Staff drag our sweeping robot by two grab handles on its plastic tail. We need the upright that takes each handle's load down to the steel deck, so that the plastic carries none of it.

Take the centre of the foot plate's top as datum. That steel plate is 62 mm across the machine and 74 mm along it. The handle's backing plate is steel, 74 mm wide, with its middle 22 mm nearer the machine's centreline than the datum. Its inner face runs from 20 mm rearward and 458 mm up to 51 mm rearward and 283 mm up.

The worst case is 500 N sideways on the handle's bar, 261 mm rearward of the datum and 416 mm above it. Both neighbours may be welded to. The space is dry but unheated. We build 400 a year.

A sideways pull both bends the upright about its weak axis and twists it, so thickness decides the design. I cut it from 12 mm S235 plate by laser and weld it to both neighbours.

At the foot the stay is 62 mm long, which leaves 6 mm of plate at each end for the weld. Bending there is 500 N × 416 mm on 1,488 mm³, or 140 MPa. Twist adds about 49 MPa of shear, which makes 164 MPa combined against a yield of 235 MPa. At 8 mm thick, bending alone would reach 315 MPa and the stay would yield.

The rear edge follows the backing plate's slope over nearly its whole height, so the weld is long. Above the plate's lower end the moment falls, and the stay tapers from 52 mm to about 18 mm at the top. A large radius joins the taper to the leg at the front edge, where the corner points inward, so there is no notch where the section changes. The rear edge's corner points outward and stays sharp.

The model, in build123d:

```python
"""Grip stay. Takes a grip's load from its plate down to the deck.

Y runs rearward from the machine's nose and z up from the floor; x starts at one face of the stay.
The brief's datum, the centre of the foot plate's top, lies at x 6, y 1293, z 453.
"""

import math
from bisect import bisect
from build123d import *

SHELL_WALL, SHELL_FOOT = 5, 453
SHELL_ROWS = [
    (2, 0, 738, 731, 723, 339, 708, 380, 657, 382, 514, 320, 453, 8),
    (70, 0, 795, 786, 765, 343, 745, 389, 676, 390, 522, 326, 453, 22),
    (150, 0, 840, 832, 802, 347, 784, 403, 702, 402, 532, 334, 453, 40),
    (290, 0, 896, 887, 857, 350, 847, 428, 753, 423, 546, 346, 453, 62),
    (490, 0, 948, 940, 920, 350, 917, 447, 801, 440, 556, 358, 453, 72),
    (750, 0, 997, 991, 982, 349, 978, 452, 831, 446, 560, 362, 453, 76),
    (900, 0.01, 1011, 1005, 1001, 348, 991, 448, 837, 443, 560, 362, 453, 76),
    (1080, 0.05, 1009, 1004, 1000, 345, 985, 437, 838, 433, 560, 358, 453, 76),
    (1270, 0.11, 994, 989, 985, 336, 964, 417, 835, 414, 560, 346, 453, 70),
    (1345, 0.15, 978, 973, 969, 322, 945, 398, 830, 396, 562, 332, 462, 60),
    (1392, 0.18, 958, 953, 949, 300, 925, 370, 822, 368, 580, 310, 494, 45),
]
TAIL_DEPTH = 16
GRIP_X = 215
GRIP_Z = 900
GRIP_SPAN = 140
GRIP_PLATE = 8
STAY_AT = (GRIP_X + 22, 1293)
STAY_THICK = 12
STAY_FOOT = (62, 74, 8)
DECK_TOP = 445
ADD = Mode.ADD


def across(axis, at=0):
    """The sketch plane square to an axis: (y, z) across X, (x, z) across Y, (x, y) across Z."""
    return {"X": Plane.YZ.offset(at), "Y": Plane.XZ.offset(-at), "Z": Plane.XY.offset(at)}[axis]


def way(axis):
    return Vector(*(float(axis == name) for name in "XYZ"))


def outline(corners, plane=Plane.XY):
    """A face from corners (u, v), or (u, v, radius) where a corner is rounded."""
    points, marks = [Vector(*c[:2]) for c in corners], []
    for k, p in enumerate(points):
        radius = corners[k][2] if len(corners[k]) > 2 else 0
        back, on = (points[k - 1] - p).normalized(), (points[(k + 1) % len(points)] - p).normalized()
        if radius:
            half = math.radians(back.get_angle(on)) / 2
            reach = radius / math.tan(half)
            marks.append((p + back * reach, p + (back + on).normalized() * radius * (1 / math.sin(half) - 1), p + on * reach))
        else:
            marks.append((p,))
    edges = []
    for here, after in zip(marks, marks[1:] + marks[:1]):
        if len(here) == 3:
            edges.append(Edge.make_three_point_arc(*here))
        if (after[0] - here[-1]).length > 1e-6:
            edges.append(Edge.make_line(here[-1], after[0]))
    return plane * Face(Wire(edges))


def prism(axis, corners, start, end, mode=ADD):
    extrude(outline(corners, across(axis, start)), end - start, way(axis), mode=mode)


def facing(place, axis, x_dir=None):
    """A place whose Z points along an axis."""
    axis = Vector(axis).normalized()
    return Location(Plane(place, x_dir or ((0, 1, 0) if abs(axis.X) > 0.5 else Vector(1, 0, 0) - axis * axis.X), axis))


def shell_row(y):
    """The shell's sizes at y, on curves through the rows that never overshoot them."""
    steps = [b[0] - a[0] for a, b in zip(SHELL_ROWS, SHELL_ROWS[1:])]
    rates = [[(v - u) / h for u, v in zip(a, b)] for a, b, h in zip(SHELL_ROWS, SHELL_ROWS[1:], steps)]
    inner = [[2 * p * q / (p + q) if p * q > 0 else 0 for p, q in zip(a, b)] for a, b in zip(rates, rates[1:])]
    slopes = [[1.5 * r - 0.5 * s for r, s in zip(rates[0], inner[0])], *inner, [1.5 * r - 0.5 * s for r, s in zip(rates[-1], inner[-1])]]
    k = min(max(bisect([row[0] for row in SHELL_ROWS], y) - 1, 0), len(steps) - 1)
    t, h = (y - SHELL_ROWS[k][0]) / steps[k], steps[k]
    return [(1 + 2 * t) * (1 - t) ** 2 * a + t * (1 - t) ** 2 * h * p + t * t * (3 - 2 * t) * b + t * t * (t - 1) * h * q for a, b, p, q in zip(SHELL_ROWS[k], SHELL_ROWS[k + 1], slopes[k], slopes[k + 1])]


def section_normal(y):
    return Vector(0, 1, shell_row(y)[1]).normalized()


def on_tail(x, z, lift=0):
    """A place on the shell's rear face, its Z pointing out and its Y down."""
    normal = section_normal(SHELL_ROWS[-1][0])
    y = SHELL_ROWS[-1][0] + TAIL_DEPTH / normal.Y - SHELL_ROWS[-1][1] * (z - SHELL_FOOT)
    return facing(Vector(x, y, z) + normal * lift, normal)


def grip_feet(side):
    return [on_tail(side * GRIP_X, GRIP_Z) * Pos(0, down) for down in (0, GRIP_SPAN)]


top, knee = (tuple((grip_feet(1)[0] * Pos(0, down, -SHELL_WALL - GRIP_PLATE)).position)[1:] for down in (-8, GRIP_SPAN + 18))
y, half, sole = STAY_AT[1], STAY_FOOT[1] / 2 - 6, DECK_TOP + STAY_FOOT[2]
with BuildPart() as stay:
    prism("X", [(y - half, sole), (y + half, sole), knee, top, (top[0] - 18, top[1] - 3, 8), (knee[0] - 52, knee[1], 100)], 0, STAY_THICK)

result = stay.part
```
